This part carries all others in a low-profile key switch, 5 million a year. From the board's top centre, z up, it fits a 14.0 mm square opening in a 1.2 mm plate (top z 2.2) and a 5.0 mm board hole, clears a 2.8 x 3.5 mm lamp at x -4.7, guides a stem's 3.2 mm pole to z -2.0 and its 3.2 x 8.8 mm wings, stops them at z 0.8 against 30 N, passes the 0.8 mm toe of the stem's cam (x 3.2 to 4.4, y -1.8), clears the stem's 7.1 mm dust wall, which comes down to z 2.2, and seats a 1.6 mm spring at z -2.2. Two 0.3 mm contacts stand at x 3.8 (y -5.45 to -3.25, pin -5.0) and x 5.9 (y ±2.4, pin 0). The second is a leaf that loops round at y 4.6 into a contact arm at x 4.7, which runs to y -4.75 between z 2.8 and 4.0. A cover closes at z 2.9 with 1.0 mm pegs at ±5.9 and 9.0 mm skirts, inside at y ±6.0, whose 1.2 mm hooks at x ±2.5 reach y ±5.5. A 1.3 mm tab at x -6.9 to -6.3, down to z 2.3, lets the cover on one way only, and its 5.2 mm apron (x -4.5 to -3.3) comes down to z 2.2 in front of the wall behind the lamp.

Sliding guides and millions of pieces point to injection-moulded acetal. The body is 13.8 mm square under a 15 mm flange, which is broken where the skirts pass. Four ribs, 14.05 mm across, take up the play in the plate.

A hollow 4.8 mm post stands in the board hole. Its 3.3 mm well guides the pole with 0.05 mm a side, a groove lets the air out, and a 1.1 mm spigot centres the spring. Rails 3.3 mm apart hold the wings, and the 0.8 mm floor is their stop.

The side walls stand at y ±5.8, so the skirts have 0.2 mm to give into. The ledges for the hooks slope at 15 degrees to draw the cover down, and they open downward so that the mould needs no slide. The peg slots are 0.98 mm wide and point at the stem, which keeps the cover centred whatever the shrinkage. Each contact is pressed into a 0.3 mm groove, with a funnel leading its pin through the floor.

The part in FreeCAD (millimetres):

```python
"""Base."""

import FreeCAD as App
import Part
from FreeCAD import Vector
from math import hypot, radians, tan

FLANGE_Z = 2.2
SEAM_Z = 2.9
KEY_Z = 7.8
FLOOR = 0.8
STROKE, MAKE = 1.8, 0.8  # whole travel, and travel until the contacts close
PLAY, SLIP = 0.1, 0.05  # a side: between faces that stay clear, and in the stem's guides
NIP = 0.02  # interference of the cover's pegs and hooks
DRAFT, SHUT_OFF, ENTRY, INSIDE_R, EDGE_R = 0.5, 3, 0.3, 0.3, 0.1
BODY = 13.8
BODY_R = 1.2
BODY_DRAFT = 2
FOOT_R = 0.3
FLANGE, FLANGE_R, FLANGE_GAP = 15, 1, 5.3
GRIP_PITCH, GRIP_W, GRIP_Z, GRIP_SPAN = 8.6, 0.6, (1.0, 1.7), 14.05  # ribs that take up the play in the plate
LEDGE_Z, STEP, LEAD_IN = 0.6, 0.1, 0.8
LAMP_X, LAMP_W = (-6.2, -3.2), 9.8  # clears a 3.5 x 2.8 LED, 4.7 from the centre of the low-profile board pattern
RAIL_T, RAIL_Y, RAIL_Z = 1.2, (3.4, 5.2), 4.1
GUARD_X, GUARD_Y, GUARD_Z = (5.3, 6.0), (-5.0, -4.0), 3.9  # pillar that keeps the contact arm from being overbent in assembly
POST_D, POST_L, WELL_D = 4.8, 3.0, 3.3  # for the 5.0 centre hole of the low-profile board pattern
SPIGOT_D, SPIGOT_L, VENT_D = 1.1, 2.0, 0.6  # in the well: the spring's spigot, and a groove that lets the air past the pole
ROOM_X, ROOM_Y, LOOP_R = (-2.4, 6.1), 5.0, 1.0  # the chamber, and its corner round the leaf's loop
HOLDER_Z, HOLDER_WALL, HOLDER_LIP, FUNNEL = 2.1, 0.7, 0.4, 0.1  # blocks with the contacts' grooves
COVER_W = 13.9
APRON_W = 5.2
SKIRT_W = 9.0
SKIRT_T = 0.95  # a skirt of 0.55 would not fill
SLOT_PITCH = 5.0
HOOK_W = 1.2
HOOK = 0.3
HOOK_SLOPE = 15  # of hook and ledge: the sprung skirt draws the seam shut
FLEX = 0.2  # room behind the skirts, into which they give as the catches pass the plate
PEG_PITCH, PEG_D, PEG_L = 11.8, 1.0, 0.6
TAB_W, TAB_T = 1.3, 0.6
SKIRT_Y = COVER_W / 2 - SKIRT_T
SIDE_Y = SKIRT_Y - FLEX
HOOK_Y = SIDE_Y - HOOK
SOCKET_DEEP = 3.0
STEM_D = 7.1  # a dust wall of 6.5 would not fill
WING_W = 3.2
CAM_Y = -1.8
CAM_W = 0.8
CREST_Z = 3.0
CAM_LEAD = 0.75
TOE_T = 0.8
LIFT = 0.33  # how far the ramp moves the leaf's lip between make and rest
SEAT_Z = KEY_Z - SOCKET_DEEP - FLOOR
SILL_Z = SEAT_Z - STROKE - PLAY  # top of the wall behind the lamp, where the dust wall comes down over it and the apron meets it
WELL_Z = FLOOR - POST_L
PIN_W = 0.9
PIN_T = 0.3
FIXED_X, FIXED_PIN_Y, LEAF_PIN_X = 3.8, -5.0, 5.9
LEAF_T = 0.15
ANCHOR_W = 4.8
FIXED_W = 2.2
POINT_H = 0.15
GAP = 0.38  # with the arm drawn straight; the cam bows it, and the contacts really stand 0.5 apart
LIP_Z = 3.3
LIP_R = 0.45
FIXED_Y = (FIXED_PIN_Y - PIN_W / 2, FIXED_PIN_Y - PIN_W / 2 + FIXED_W)
FIXED_FACE = FIXED_X + PIN_T / 2
ARM_FACE = FIXED_FACE + 2 * POINT_H + GAP
RAMP = (LIFT - SLIP / 2) / MAKE  # the leaf pushes the stem across its play, and an off-centre finger pushes it back
CREST_X = ARM_FACE - (LIP_R + LEAF_T) * (hypot(1, RAMP) - 1) + RAMP * (LIP_Z - CREST_Z)
TOE_X = CREST_X - CAM_LEAD - TOE_T
UP = Vector(0, 0, 1)


def block(xs, ys, zs):
    """A box between two x, two y and two z."""
    return Part.makeBox(xs[1] - xs[0], ys[1] - ys[0], zs[1] - zs[0], Vector(xs[0], ys[0], zs[0]))


def prism(points, along):
    """A polygon, extruded along a vector."""
    return Part.Face(Part.makePolygon(points + points[:1])).extrude(along)


def edges_at(shape, z):
    """The edges that lie flat at a height."""
    return [e for e in shape.Edges if abs(e.BoundBox.ZMin - z) < 1e-3 and abs(e.BoundBox.ZMax - z) < 1e-3]


def strip(xs, width, y=0, radius=0):
    """The corners (x, y, radius) of a rectangle between two x, centred on y."""
    low, high = y - width / 2, y + width / 2
    return [(xs[1], high, radius), (xs[0], high, radius), (xs[0], low, radius), (xs[1], low, radius)]


def sink(corners, z, depth, draft=0):
    """A solid that narrows downwards from z; its rounded corners (x, y, radius) run anticlockwise."""
    inset = depth * tan(radians(draft))
    points = [Vector(x, y, z) for x, y, _ in corners]
    faces, bends = [], []
    for i, (_, _, radius) in enumerate(corners):
        before = (points[i] - points[i - 1]).normalize()
        after = (points[(i + 1) % len(points)] - points[i]).normalize()
        turn = before.cross(after).z  # 1 at an outer corner, -1 at an inner one
        centre = points[i] + (after - before) * radius
        ends = [
            (centre + out * (turn * radius), centre + out * (turn * radius - inset) - UP * depth)
            for out in (before.cross(UP), after.cross(UP))
        ]
        faces.append(Part.makeLine(*ends[0]).revolve(centre, UP * turn, 90))
        bends.append(ends)
    for i in range(len(bends)):
        (top_a, foot_a), (top_b, foot_b) = bends[i - 1][1], bends[i][0]
        faces.append(Part.Face(Part.makePolygon([top_a, top_b, foot_b, foot_a, top_a])))
    sides = Part.Compound(faces)
    for height in (z, z - depth):
        faces.append(Part.Face(Part.Wire(Part.sortEdges(edges_at(sides, height))[0])))
    solid = Part.makeSolid(Part.Shell(faces))
    return Part.makeSolid(Part.Shell(solid.Faces))  # the solid's own faces all point outwards


def symmetric(half):
    """The outline whose right half runs through the given points."""
    return half + [(-u, z) for u, z in half[::-1]]


def ledge(y):
    """The point (y, z) on the slope of the base's ledge."""
    return y, LEDGE_Z - (SIDE_Y - y) * tan(radians(HOOK_SLOPE))


recess, pocket = SKIRT_W / 2 + PLAY, HOOK_Y - FLEX
base = sink(strip((-BODY / 2, BODY / 2), BODY, radius=BODY_R), FLANGE_Z, FLANGE_Z, BODY_DRAFT)
flange = sink(strip((-FLANGE / 2, FLANGE / 2), FLANGE, radius=FLANGE_R), SEAM_Z, SEAM_Z - FLANGE_Z)
for xs in ((-FLANGE, -BODY / 2), (BODY / 2, FLANGE)):
    flange = flange.cut(block(xs, (-FLANGE_GAP / 2, FLANGE_GAP / 2), (FLANGE_Z, SEAM_Z)))
base = base.fuse(flange).removeSplitter()
base = base.makeFillet(FOOT_R, edges_at(base, 0))
base = base.makeFillet(EDGE_R, edges_at(base, SEAM_Z))
grip = symmetric([(BODY / 2 - PLAY, GRIP_Z[0]), (GRIP_SPAN / 2, GRIP_Z[1]), (GRIP_SPAN / 2, FLANGE_Z)])
for y in (-GRIP_PITCH / 2, GRIP_PITCH / 2):
    base = base.fuse(prism([Vector(x, y - GRIP_W / 2, z) for x, z in grip], Vector(0, GRIP_W, 0)))
base = base.removeSplitter()

# Recesses for the skirts, flared at the foot; each hook has a ramp above and a ledge below
skirt = prism(
    [Vector(x, SIDE_Y, z) for x, z in symmetric([(recess + ENTRY, 0), (recess, LEAD_IN), (recess, SEAM_Z)])],
    Vector(0, FLANGE, 0),
)
step = prism(
    [Vector(-recess, y, z) for y, z in ((SIDE_Y - STEP, 0), (SIDE_Y, 0), ledge(SIDE_Y), ledge(SIDE_Y - STEP))],
    Vector(2 * recess, 0, 0),
)
catch_w = HOOK_W + 4 * PLAY
catch_x = SLOT_PITCH / 2 - catch_w / 2
ramp_cut, ledge_cut = [
    prism([Vector(catch_x, y, z) for y, z in outline], Vector(catch_w, 0, 0))
    for outline in (
        [(SIDE_Y, SEAM_Z - LEAD_IN), (SIDE_Y, SEAM_Z), (HOOK_Y, SEAM_Z)],
        [(pocket, 0), (SIDE_Y, 0), ledge(SIDE_Y), ledge(pocket)],
    )
]
tools = [skirt, step, ramp_cut, ledge_cut]
tools += [tool.mirror(Vector(0, 0, 0), Vector(1, 0, 0)) for tool in (ramp_cut, ledge_cut)]
for tool in tools:
    base = base.cut(tool).cut(tool.mirror(Vector(0, 0, 0), Vector(0, 1, 0)))

# Switch chamber and lamp opening
room = [
    (ROOM_X[1], ROOM_Y, LOOP_R),
    (ROOM_X[0], ROOM_Y, INSIDE_R),
    (ROOM_X[0], -ROOM_Y, INSIDE_R),
    (GUARD_X[0], -ROOM_Y, INSIDE_R),
    (GUARD_X[0], GUARD_Y[1], INSIDE_R),
    (ROOM_X[1], GUARD_Y[1], INSIDE_R),
]
base = base.cut(sink(room, SEAM_Z, SEAM_Z - FLOOR, DRAFT))
base = base.cut(sink(strip(LAMP_X, LAMP_W, radius=INSIDE_R), SEAM_Z, SEAM_Z, 2 * DRAFT))

# Opening that the cam's toe dips into
toe = strip((TOE_X - 2 * PLAY, CREST_X), CAM_W + 4 * PLAY, CAM_Y, INSIDE_R)
base = base.cut(sink(toe, FLOOR, FLOOR, 2 * DRAFT))

# Hollow post: its well guides the stem's pole, and seats the spring on a spigot
post = Part.makeCone(POST_D / 2 - POST_L * tan(radians(DRAFT)), POST_D / 2, POST_L, Vector(0, 0, -POST_L))
post = post.makeChamfer(ENTRY, edges_at(post, -POST_L))
mouth_r = WELL_D / 2 + ENTRY
well = Part.makeCylinder(WELL_D / 2, POST_L, Vector(0, 0, WELL_Z)).fuse(
    Part.makeCone(0, mouth_r, mouth_r, Vector(0, 0, FLOOR - mouth_r))
)
vent = Part.makeCylinder(VENT_D / 2, POST_L, Vector(0, WELL_D / 2 - VENT_D / 4, WELL_Z))
spigot = Part.makeCone(
    SPIGOT_D / 2, SPIGOT_D / 2 - SPIGOT_L * tan(radians(SHUT_OFF)), SPIGOT_L, Vector(0, 0, WELL_Z)
)
base = base.fuse(post).cut(well).cut(vent).fuse(spigot)

# Rails that keep the stem from turning; those at the lamp end run on as a screen, which the dust wall passes
rail_x = WING_W / 2 + SLIP
screen_y = APRON_W / 2 + PLAY
rails = []
for ys in (RAIL_Y, (-RAIL_Y[1], -RAIL_Y[0])):
    rails.append(block((rail_x, rail_x + RAIL_T), ys, (FLOOR, RAIL_Z)))
    rails.append(block((-rail_x - RAIL_T, -rail_x), ys, (FLOOR, RAIL_Z)))
for ys in ((screen_y, RAIL_Y[1]), (-RAIL_Y[1], -screen_y)):
    rails.append(block((LAMP_X[1], ROOM_X[0]), ys, (FLOOR, RAIL_Z)))
base = base.multiFuse(rails).removeSplitter()
base = base.makeChamfer(ENTRY / 2, edges_at(base, RAIL_Z))
base = base.cut(Part.makeCylinder(STEM_D / 2 + 2 * PLAY, RAIL_Z, Vector(0, 0, SILL_Z)))
base = base.fuse(block(GUARD_X, GUARD_Y, (FLOOR, GUARD_Z)))

# Blocks that hold the contacts, their grooves, and the terminals' slots, each with a funnel
fixed_holder = block(
    (WING_W / 2 + RAIL_T, LEAF_PIN_X - PIN_T / 2 - HOLDER_LIP),
    (FIXED_Y[0], FIXED_Y[1] + HOLDER_WALL),
    (FLOOR, HOLDER_Z),
)
holder_t = PIN_T + 2 * HOLDER_WALL
holder_y = ANCHOR_W / 2 + HOLDER_WALL
gap_y = ANCHOR_W / 2 - HOLDER_LIP
leaf_holder = block(
    (LEAF_PIN_X - holder_t / 2, LEAF_PIN_X + holder_t / 2), (-holder_y, holder_y), (FLOOR, HOLDER_Z)
).cut(block((LEAF_PIN_X - holder_t, LEAF_PIN_X), (-gap_y, gap_y), (FLOOR, HOLDER_Z)))
base = base.fuse(fixed_holder).fuse(leaf_holder).removeSplitter()
for x, y, pin_y, width, mouth_z in (
    (FIXED_X, sum(FIXED_Y) / 2, FIXED_PIN_Y, FIXED_W, HOLDER_Z),
    (LEAF_PIN_X, 0, 0, ANCHOR_W, FLOOR),
):
    groove = block((x - PIN_T / 2, x + PIN_T / 2), (y - width / 2, y + width / 2), (FLOOR, FLOOR + RAIL_Z))
    half = [(PIN_T / 2, 0), (PIN_T / 2, mouth_z - ENTRY), (PIN_T / 2 + FUNNEL, mouth_z), (PIN_T / 2 + FUNNEL, SEAM_Z)]
    slot = prism([Vector(x + u, pin_y - PIN_W / 2, z) for u, z in symmetric(half)], Vector(0, PIN_W, 0))
    base = base.cut(groove).cut(slot)

# Slots that grip the cover's pegs and point at the stem, so that they centre it however both shrink, and the notch for its tab
peg_x = hypot(PEG_PITCH, PEG_PITCH) / 2
peg_deep = PEG_L + PLAY
peg_z = SEAM_Z - peg_deep
peg_r = (PEG_D - NIP) / 2
peg_foot_r = peg_r - peg_deep * tan(radians(SHUT_OFF))
reach = (PEG_D + ENTRY) / 2 - peg_r
peg_slot = prism(
    [Vector(peg_x - reach, y, z) for y, z in symmetric([(peg_foot_r, peg_z), (peg_r, SEAM_Z)])],
    Vector(2 * reach, 0, 0),
)
for x, angle in ((peg_x + reach, -90), (peg_x - reach, 90)):
    end = Part.makeCone(peg_foot_r, peg_r, peg_deep, Vector(x, 0, peg_z), UP, 180)
    end.rotate(Vector(x, 0, 0), UP, angle)
    peg_slot = peg_slot.fuse(end)
peg_slot = peg_slot.removeSplitter()
for angle in (45, 135, 225, 315):
    base = base.cut(peg_slot.rotated(Vector(0, 0, 0), UP, angle))
tab_x = (LAMP_X[0] - BODY / 2) / 2
base = base.cut(
    block(
        (tab_x - TAB_T, tab_x + TAB_T),
        (-TAB_W / 2 - PLAY, TAB_W / 2 + PLAY),
        (SEAM_Z - PEG_L - PLAY, SEAM_Z + PEG_L + PLAY),
    )
)

result = base.removeSplitter()
Part.show(result)
```
